This part keeps a camera's battery door shut, lets a fingernail slide it open, and must also let the door snap shut by itself. Heights are from the camera's bottom face and distances from the edge of the door opening: the door carries a hook 4 mm wide whose lip, at heights 2.9 to 3.8, ends 0.2 mm short of that edge, with a free throat below it from 1.2 to 2.9, which ends at the hook's stem, 1.6 mm from the edge; the bottom plate is 1.2 mm thick with a window 6.4 mm long from 1.6 to 6.8 mm, and the hook lies from 0.2 mm on one side of the window's centre to 3.8 on the other. Above is a shell whose drafted face rises from height 3.1 at that edge to 3.2 at the back, behind is a rim at 9.0 mm, from which a 1.7 mm coil spring, 6.5 mm long when shut, pushes towards the door; the door may press outward with 6 N, and 100,000 are made a year.

The latch is a small acetal slide, because it rubs on painted plastic and acetal runs without grease. An open-and-shut mould makes it.

Its body, 7.6 x 7.3 x 1.7 mm, is trapped between plate and shell with 0.2 mm of play at its front, where it is least. It is wider than the window and cannot fall out. A 4 mm bolt reaches 1.1 mm past the opening's edge and catches 0.9 mm of the lip. With 6 N on that overhang the root sees only 3.4 MPa.

The bolt's lower face is bevelled, so the closing hook pushes the latch back.

A knob of 6 x 3.8 mm fills the window but for 1.4 mm, which is the stroke: 0.9 to clear the lip and 0.5 spare. It stays 0.1 mm inside the bottom face. Two grooves have their steep side where the nail pushes. The spring lies in a 2 mm slot.

The part in FreeCAD (millimetres):

```python
"""Door latch, placed as in the camera: x = 0 is the bottom face and heights run towards -x.

The door opening's edge is at z = 25.6, and distances from it run towards +z.
The window's centre is at y = 106.2.
"""

import FreeCAD as App
import Part
from FreeCAD import Vector


def about(middle, width):
    return middle - width / 2, middle + width / 2


def wider(span, by):
    return span[0] - by, span[1] + by


WALL = 1.2
PLAY = 0.2
FRONT = 4
DECK = 35.8
SKIN = 0.8
FLOOR = FRONT + SKIN + WALL
DOOR_Z = (FLOOR, 25.6)
KEEPER_X = (-2.9, -3.8)
KEEPER_Y = (106, 110)
LATCH_Y = (102.4, 110)
LATCH_Z = (25.7, 33)
LATCH_BITE = 0.9
KNOB_Z = (27.2, 31)
KNOB_Y, LATCH_SPRING_AT = wider(LATCH_Y, -0.8), (-2.1, sum(LATCH_Y) / 2, 28.1)


def pad(x, y, z):
    """A block between two bounds on each axis, low bound first."""
    return Part.makeBox(x[1] - x[0], y[1] - y[0], z[1] - z[0], Vector(x[0], y[0], z[0]))


def prism(y, corners):
    """Extrudes a polygon of (x, z) corners along y from y[0] to y[1]."""
    points = [Vector(px, y[0], pz) for px, pz in corners]
    outline = Part.makePolygon(points + points[:1])
    return Part.Face(outline).extrude(Vector(0, y[1] - y[0], 0))


x, tip = KEEPER_X[0], DOOR_Z[1] - PLAY - LATCH_BITE

latch = pad((x, -WALL), LATCH_Y, LATCH_Z).cut(
    pad((x, -WALL), about(LATCH_SPRING_AT[1], 2), (LATCH_SPRING_AT[2], DECK))
)
keeper = prism(
    KEEPER_Y,
    [(-WALL, LATCH_Z[0]), (-WALL, DOOR_Z[1] - 0.1), (x + 0.2, tip), (x, tip), (x, LATCH_Z[0])],
)
knob = pad((-WALL, -0.1), KNOB_Y, KNOB_Z)
knob = knob.makeFillet(
    0.5, [e for e in knob.Edges if abs(e.tangentAt(e.FirstParameter).x) > 0.99]
)

result = latch.fuse(keeper).fuse(knob).removeSplitter()
for z in about(sum(KNOB_Z) / 2, 1.6):
    result = result.cut(prism(KNOB_Y, [(0, z - 0.6), (-0.6, z + 0.3), (0, z + 0.4)]))

Part.show(result)
```
